A glass pipette, 1 to 1.5 mm in diameter, lies in a 90° groove of a clear holder and has to be pressed down gently by a loose plate. Across the holder, from the groove's centre: an M2.5 screw with a flat 6 mm head stands at 2.8 mm, a land supports the plate from 3.25 to 5.25 mm, and a fence begins at 5.35 mm. The fence stands 1.8 mm above the land, and the screw's head reaches over it. Round the screw, a spring of 3.4 mm outside diameter bears on the plate from below, and lifts it as the screw is eased. The land lies 0.15 mm below the top of 1 mm glass, and 0.75 mm below that of 1.5 mm glass. The screw is turned by a fingertip and presses with about 20 N, often for weeks. Users want to see the glass beneath, and its surface must not be scratched. The yearly need is 300.

The plate has to rock, since the glass always stands higher than the land. It tilts on its back edge by 1.6° on 1 mm glass and 8° on 1.5 mm, and so always bears on the glass. The screw's head then touches at its front rim, right over the glass, which gets nearly all of the 20 N.

At 8° a 2 mm plate narrows its own hole by about 0.3 mm. A usual 2.7 mm clearance hole would bind on the M2.5 screw, so I make it 2.9 mm.

Polycarbonate is clear, softer than glass, and tough enough to stand under load for weeks. The outline, 9 x 6.75 mm with 1 mm corners, is milled from 2 mm sheet, because a laser would char and yellow polycarbonate. The hole is drilled in the same set-up. The straight back edge lies 0.1 mm from the fence, which keeps the plate from turning.

The part in CadQuery (millimetres):

```python
"""Pipette plate. Clear polycarbonate, tough enough to stand under its screw for good.

y runs across the holder toward the fence, with the groove's centre at y = -2; z = 0 is the plate's underside.
"""

import cadquery as cq

PLATE_R = 1
FENCE_T = 0.9
FENCE_PLAY = 0.1
HEAD_W = 8.5
HEAD_SCREW_Y = 0.8
HEAD_PLATE_L = 9
HEAD_PLATE_T = 2
HEAD_PLATE_HOLE = 2.9  # lets the plate tilt onto glass of 1.5 mm
GLASS_D = 1
GLASS_Y = -2
HEAD_PLATE_BACK = HEAD_W / 2 - FENCE_T - FENCE_PLAY
length = HEAD_PLATE_L
front = GLASS_Y - 1.5 * GLASS_D
back = HEAD_PLATE_BACK
screw_y = HEAD_SCREW_Y
thickness = HEAD_PLATE_T
hole = HEAD_PLATE_HOLE

plate = (
    cq.Workplane("XY")
    .center(0, (front + back) / 2)
    .rect(length, back - front)
    .extrude(thickness)
    .edges("|Z")
    .fillet(PLATE_R)
)
screw_hole = cq.Workplane("XY").center(0, screw_y).circle(hole / 2).extrude(thickness)

result = plate.cut(screw_hole)
```
